This part carries the dispensing head of a bench glue machine out from its column, a 25 mm h6 shaft, along which and about which it is set by hand and then locked. With the column's axis as zero, a bought slide unit sits on top of the part: its base is 90 x 40 mm, centred 118 mm to the left and 3 mm back, with four M4 threads, 6.5 mm deep, on a 56 x 16 mm pattern in its underside. If the needle lands on the work, 81 N pushes up 246 mm ahead of the column and 90 mm to its left. Make 200 a year; solvent wipes are normal.

Most of the load twists the part: 81 × 0.246 = 20 N m. A solid bar suits that and is simple to mill from 6061, then black anodise.

Past the clamp the bar is 34 mm wide and 15 thick. The slide's screws enter from below in 4.5 mm counterbores, leaving 10.5 mm under their heads, so that an M4 x 16 enters the slide by 5.5 of its 6.5 mm. Were the whole width only 10.5 mm thick, the shear stress would still be under 20 MPa.

At the column the height doubles to 30 mm, for a longer grip against tipping. The bore is 25.04 mm, which leaves only 4.5 mm of wall at front and rear. A 1.5 mm slit runs from it to the near end, and two M4 screws, 19 mm apart in height, close it from the front. The slit is cut last, so that the bore is machined in a closed ring.

The model, in build123d:

```python
"""Arm."""

from build123d import *

CLEAR = {2.5: 2.9, 3: 3.4, 4: 4.5, 5: 5.5, 6: 6.6}
SINK = {3: 6, 4: 8, 6: 11}  # counterbores
LEAD_IN = 0.5
PLAY = 0.04  # added to the bore, as the column is used as sold
SLIT = 1.5
COLUMN_D = 25
COLUMN_BORE = COLUMN_D + PLAY
ARM_X = (-153, 24)
ARM_W = 34
ARM_H = 30
ARM_THIN = 15
ARM_STEP_X = -47
ARM_SCREWS, ARM_SINK = [(17, 5.5), (17, 24.5)], 5
STAGE = (90, 40, 17)
STAGE_BASE_TAPS, STAGE_TABLE_TAPS = [[(s * x, t * y) for s in (-1, 1) for t in (-1, 1)] for x, y in ((28, 8), (24, 15))]
STAGE_X, STAGE_Y = -118, (STAGE[1] - ARM_W) / 2  # flush with the arm's front
STAGE_SCREWS, STAGE_SINK = [(STAGE_X + x, STAGE_Y + y) for x, y in STAGE_BASE_TAPS], 4.5
DOWN = (0, 0, -1)
FORE = (0, -1, 0)
UNDER = (Align.CENTER, Align.CENTER, Align.MAX)


def facing(way, *points):
    """Places whose z points that way."""
    return [Location(Plane(p, z_dir=way)) for p in points]


def block(xs, ys, zs, mode=Mode.ADD):
    with Locations((sum(xs) / 2, sum(ys) / 2, sum(zs) / 2)):
        Box(abs(xs[1] - xs[0]), abs(ys[1] - ys[0]), abs(zs[1] - zs[0]), mode=mode)


def both(size):
    return -size / 2, size / 2


def disc(d, z0, z1, mode=Mode.ADD):
    with Locations((0, 0, (z0 + z1) / 2)):
        Cylinder(d / 2, abs(z1 - z0), mode=mode)


def drill(d, depth):
    disc(d, 0, -depth, Mode.SUBTRACT)


def sunk(size, sink, depth):
    drill(CLEAR[size], depth)
    drill(SINK[size], sink)


def lead_in(d, size=LEAD_IN):
    Cone(d / 2, d / 2 + size, size, align=UNDER, mode=Mode.SUBTRACT)


with BuildPart() as arm:
    block(ARM_X, both(ARM_W), (0, ARM_THIN))
    block((ARM_STEP_X, ARM_X[1]), both(ARM_W), (0, ARM_H))
    Hole(COLUMN_BORE / 2)
    with Locations((0, 0, ARM_H), *facing(DOWN, (0, 0, 0))):
        lead_in(COLUMN_BORE)
    block((0, ARM_X[1]), both(SLIT), (0, ARM_H), Mode.SUBTRACT)
    with Locations(*facing(FORE, *[(x, -ARM_W / 2, z) for x, z in ARM_SCREWS])):
        sunk(4, ARM_SINK, ARM_W / 2)
        drill(4, ARM_W)
    with Locations(*facing(DOWN, *STAGE_SCREWS)):
        sunk(4, STAGE_SINK, ARM_THIN)

result = arm.part
```
